The outer side of a mower's drive wheel needs a cover that keeps grass out, looks finished, and comes off without damage when the wheel nut has to be reached. Depths count inward from the rim's outer edge. The rim is 77.5 mm in radius inside and 80.6 mm outside, with a soft tread beyond it to 85 mm. A web inside has four windows at 90°, each from 57.8 to 62.2 mm radius and 10.6 mm wide; its far side is 24.5 mm deep. The axle's end is 8 mm deep. It stands in sun and rain and rubs along kerbs. Plan for 20,000 a year.

Sun and a visible face call for ASA, injection moulded with its hooks in one piece, so there are no screws to lose in the grass.

The disc is 3 mm thick and 82.5 mm in radius. It covers the rim and its joint with the tread, but stays inside the tread's edge. A ring 4 mm deep centres it in the rim with 0.4 mm of play all round.

Four hooks, 10 mm wide and 2 to 2.4 mm thick, pass the windows. Their barbs overlap the windows' edges by 0.8 mm. Bent that far over 25 mm, a hook strains by 1.5 × 2.4 × 0.8 / 25² = 0.5 %, which ASA stands several times over. The barbs hold on 45° ramps, which let go when the disc is prised off. Ramps that only touch the windows' edges don't pull, so the mouldings' scatter can leave the disc loose. These therefore lie 0.3 mm nearer the disc: the hooks stay bent by 0.3 mm, and 0.5 mm of the barbs' overlap remains.

The centring ring is cut away outside each hook, so that a mould slide can reach the barb. A 26 mm dimple and six pairs of grooves, 1.5 mm deep, shape the face. The dimple's underside stays 5.5 mm clear of the axle.

The part in CadQuery (millimetres):

```python
"""Hub disc. Its inner face lies on z = 0. The barbs hold on ramps of 45 degrees, which pull on the edges of the web's windows and let go when the disc is prised off."""

import math
import cadquery as cq

HULL = 3.5  # RIM_R less this is the rim's inner radius
WALL = 3
WHEEL_W = 60
RIM_R = 81
WEB_AT = 35.5
DISC_R, DIMPLE_D, PETALS = 82.5, 26, 6
PETAL_SLOT = [(17, 2.5), (59, 2.5), (54, 9.5), (30, 12.5)]
HOOK_R, HOOK_W, HOOK_T, BARB = 62, 10, 2, 0.8
PULL = 0.3  # the ramps keep the hooks bent by this much, so the disc sits tight despite the mouldings' scatter


def tan(degrees):
    return math.tan(math.radians(degrees))


def grown(corners, radius, out):
    """An anticlockwise outline moved outward; its round corners keep their centres."""
    points, result = [cq.Vector(x, y) for x, y in corners], []
    for k, point in enumerate(points):
        into, away = (point - points[k - 1]).normalized(), (points[(k + 1) % len(points)] - point).normalized()
        shift = (into + away).cross(cq.Vector(0, 0, 1)) * (out / (1 + into.dot(away)))
        result.append((point.x + shift.x, point.y + shift.y))
    return cq.Sketch().polygon(result + result[:1]).vertices().fillet(max(radius + out, 0.3)).reset()


disc = (
    cq.Workplane("XZ")
    .polyline([(0, -2.5), (DIMPLE_D / 2 - 1.2, -2.5), (DIMPLE_D / 2 + 1.3, 0), (DISC_R, 0), (DISC_R - 0.1, WALL), (DIMPLE_D / 2, WALL), (DIMPLE_D / 2 - 2.5, 0.3), (0, 0.3)])
    .close()
    .revolve(360, (0, 0), (0, 1))
    .faces(">Z")
    .edges(cq.selectors.RadiusNthSelector(-1))
    .fillet(1.5)
)

# centres in the rim
outer, inner, lean = RIM_R - HULL - 0.4, RIM_R - HULL - 2.4, 4 * tan(3)
ring = (
    cq.Workplane("XZ")
    .polyline([(inner, 0), (inner + lean, -4), (outer - lean, -4), (outer, 0)])
    .close()
    .revolve(360, (0, 0), (0, 1))
)
# the slides that form the barbs pass here
slides = (
    cq.Workplane("XY", origin=(0, 0, -5))
    .polarArray(HOOK_R + 14, 0, 360, 4)
    .box(10, HOOK_W + 4, 5, centered=(True, True, False))
)
disc = disc.union(ring.cut(slides))

depth = 1.6
slot = (
    cq.Workplane("XY", origin=(0, 0, WALL + 0.1))
    .placeSketch(
        grown(PETAL_SLOT, 0.8, 0.6),
        grown(PETAL_SLOT, 0.8, 0.6 - depth * tan(35)).moved(cq.Location(cq.Vector(0, 0, -depth))),
    )
    .loft(ruled=True)
)
for k in range(PETALS):
    angle = 10 + k * 360 / PETALS
    disc = disc.cut(slot.rotate((0, 0, 0), (0, 0, 1), angle))
    disc = disc.cut(slot.mirror("XZ").rotate((0, 0, 0), (0, 0, 1), angle))

catch, tip = WEB_AT - WHEEL_W, HOOK_R + 0.2 + BARB
hook = (
    cq.Workplane("YZ")
    .polyline([(HOOK_R - HOOK_T - 0.4, 0.5), (HOOK_R - HOOK_T, catch - 5), (HOOK_R - 0.8, catch - 5), (tip, catch - BARB - 0.5), (tip, catch - BARB + PULL), (HOOK_R, catch + 0.2 + PULL), (HOOK_R, 0.5)])
    .close()
    .extrude(HOOK_W / 2, both=True)
)
for k in range(4):
    disc = disc.union(hook.rotate((0, 0, 0), (0, 0, 1), k * 90))

result = disc
```
